At each end of a robot's brush cover, a soft rubber flap keeps the spray in. This part presses the flap and a plastic skid behind it against the cover's end plate.

Along the plate, measured from the brush axis, forward positive:
- Three M4 studs at -68, 0 and +70 mm, all at one height, with nuts outside.
- Two M5 button screws at -50 and +50, same height, heads 9.5 mm across. They hold the brush, and a key must reach them with the flap in place.
- The flap runs from -76 to +94 and is 3 mm thick; it must be held along its whole length.
- It sits at the robot's outer end and bumps into things.
- Always wet.

Make 400 a year.

The rubber has to be pressed evenly between studs that stand up to 70 mm apart, so the strip must be stiff: 3 mm stainless 304, which also takes knocks and water without a coat. It is a flat piece, cut by the laser and then tumbled until all its edges are broken by about 0.3 mm, as the cut leaves burrs and edges that are sharp enough to hurt a hand.

It is 174 mm long, from -80 to +94, so it covers the flap's full length. The width is 22 mm. The two holes for the brush screws set that: they are 11 mm, so the 9.5 mm heads and a key pass through, and 5.5 mm of metal stays above and below each.

Three 4.5 mm holes fit the studs. The corners are rounded to 2 mm, as hands and legs bump into this edge.

CAD program (build123d, mm):

```python
"""End strip, drawn flat: x points forward and y up. The brush axis lies at x = 423, and the row of holes at y = 65."""

import math
from build123d import *

RIGHT = (1, 0, 0)
FORE = (0, 1, 0)
UP = (0, 0, 1)
CLEAR = {3: 3.4, 4: 4.5, 5: 5.5, 6: 6.6}
BAR_T = 3
STRIP_Y = (343, 517)
STRIP_H = 22
STRIP_STUDS = (355, 423, 493)
BRUSH_Y = 423
BRUSH_Z = 65
BLOCK_SCREW_Y = 50
BELOW = (Align.CENTER, Align.CENTER, Align.MAX)


def aim(point, way, across=None):
    """A place whose z axis points along way."""
    return Location(Plane(point, x_dir=across or (FORE if abs(Vector(way).X) > 0.9 else RIGHT), z_dir=way))


def outline(points):
    """A face inside straight edges; a third number rounds that corner."""
    if sum(a[0] * b[1] - a[1] * b[0] for a, b in zip(points, points[1:] + points[:1])) < 0:
        points = points[::-1]
    corners = []
    for before, here, after in zip(points[-1:] + points[:-1], points, points[1:] + points[:1]):
        corner, radius = Vector(*here[:2]), sum(here[2:])
        back, on = ((Vector(*p[:2]) - corner).normalized() for p in (before, after))
        half = math.radians(back.get_angle(on)) / 2
        corners.append([corner + back * (radius / math.tan(half)), corner + (back + on).normalized() * (radius / math.sin(half) - radius),
                        corner + on * (radius / math.tan(half))] if radius else [corner])
    edges = [Edge.make_three_point_arc(*c) for c in corners if len(c) > 1]
    edges += [Edge.make_line(a[-1], b[0]) for a, b in zip(corners, corners[1:] + corners[:1]) if (a[-1] - b[0]).length > 1e-6]
    face = Face(Wire.combine(edges)[0])
    return face if face.normal_at().Z > 0 else -face


def holes(points, way, diameter, depth):
    """Holes that start at the points, on a face that looks along way."""
    with Locations(*[aim(p, way) for p in points]):
        Cylinder(diameter / 2, depth, align=BELOW, mode=Mode.SUBTRACT)


def block_screws():
    return [BRUSH_Y + end * BLOCK_SCREW_Y for end in (1, -1)]


def end_band(rear, front, bottom, thickness, ramp=None):
    top, low = BRUSH_Z + STRIP_H / 2, [(rear, bottom, 2), (front, bottom, 2)]
    if ramp:
        run, rise = ramp
        low = [(rear, bottom + rise, 2), (rear + run, bottom, 40), (front - run, bottom, 40), (front, bottom + rise, 2)]
    with BuildPart() as band:
        extrude(outline(low + [(front, top, 2), (rear, top, 2)]), thickness, dir=UP)
        holes([(y, BRUSH_Z, thickness) for y in STRIP_STUDS], UP, CLEAR[5 if ramp else 4], thickness)
        holes([(y, BRUSH_Z, thickness) for y in block_screws()], UP, 11, thickness)  # a key reaches the brush's screws through these
    return band.part


result = end_band(*STRIP_Y, BRUSH_Z - STRIP_H / 2, BAR_T)
```
